- The tube of a single-acting hydraulic lift cylinder, working at up to 140 bar. 200 a year.
- Measure from its lower end. A steel cap closes it there, with a spigot 54.8 across that reaches 20 inside.
- Above the spigot runs a piston 38 long with a 55 seal, 8 to 16 from its lower end, and a guide strip above that. Its stroke is 120.
- A screwed gland closes the top. It reaches 34 in, has a 54.9 pilot with an O-ring 4 to 7 from its inner end, and an M58 x 1.5 thread whose last turn is 16 below its 65 head.
- At full stroke the piston stops on the gland with 33 kN.
- Oil acts only under the piston; the space above must breathe.
- The cylinder stands between lugs 72 apart.

Spigot, piston, stroke and gland add up to 20 + 38 + 120 + 34, so the tube is 212 long. I start from S355 cylinder tube, 65 outside, because it welds well and needs little more than turning and honing.

The 5 wall carries 140 bar at 14 x 55 / 10, or 77 MPa. The thinnest place is the relief below the gland's thread, 58.5 across. It sees no oil, only the piston's 33 kN at full stroke: 53 MPa over 630 mm².

The lower end is bevelled at 30° with a 1 land, so the weld to the cap goes through the whole wall. At the top, the thread is 15 deep, then come the relief and a cone that leads seal and O-ring into the bore without cutting them.

A 3 hole, 175 from the lower end, lets the upper space breathe. Even at full stroke it stays above the piston's seal. But the seal must cross it as the piston goes in from the top, and a sharp inner edge can cut the seal, so I round that edge by 0.5 before the bore is honed. The bore is honed for the seal.

The part in CadQuery (millimetres):

```python
"""Ram barrel, upright; z = 0 is the axis of the cylinder's foot pin, 52 below the tube's lower end."""

import math
import cadquery as cq


def tan(angle):
    return math.tan(math.radians(angle))


LIFT = 120
RAM_BORE = 55
RAM_OD = 65
RAM_CAP_TOP = 52
RAM_SPIGOT = 20
PISTON_L = 38
GLAND_L = 34
GLAND_THREAD = 58
GLAND_DEEP = 15
PISTON_AT = RAM_CAP_TOP + RAM_SPIGOT  # the cap's spigot backs the weld, and parks the piston beyond the 18 of bore that it draws in
WELD_LAND, WELD_BEVEL = 1, 30  # barrel and cap make a single V, welded through the whole wall
GLAND_AT = PISTON_AT + PISTON_L + LIFT

a, b, top, thread = RAM_BORE / 2, RAM_OD / 2, GLAND_AT + GLAND_L, GLAND_THREAD / 2
barrel = (
    cq.Workplane("YZ")  # the solid's seam lies clear of the vent
    .polyline([
        (a, RAM_CAP_TOP),
        (a + WELD_LAND, RAM_CAP_TOP),
        (b, RAM_CAP_TOP + (b - a - WELD_LAND) * tan(WELD_BEVEL)),
        (b, top),
        (thread, top),
        (thread, top - GLAND_DEEP),
        (thread + 0.25, top - GLAND_DEEP),
        (thread + 0.25, top - GLAND_DEEP - 4),
        (a + 0.75, top - GLAND_DEEP - 4),
        (a, top - GLAND_DEEP - 7),
    ])
    .close()
    .revolve(360, (0, 0), (0, 1))
)

vent = (a, 0, GLAND_AT - 3)
barrel = barrel.cut(
    cq.Workplane("YZ", origin=(0, 0, GLAND_AT - 3)).circle(1.5).extrude(RAM_OD)  # the rod side breathes here
)
barrel = barrel.edges(cq.selectors.NearestToPointSelector(vent)).fillet(0.5)  # the seal crosses this edge as the piston goes in

result = barrel
```
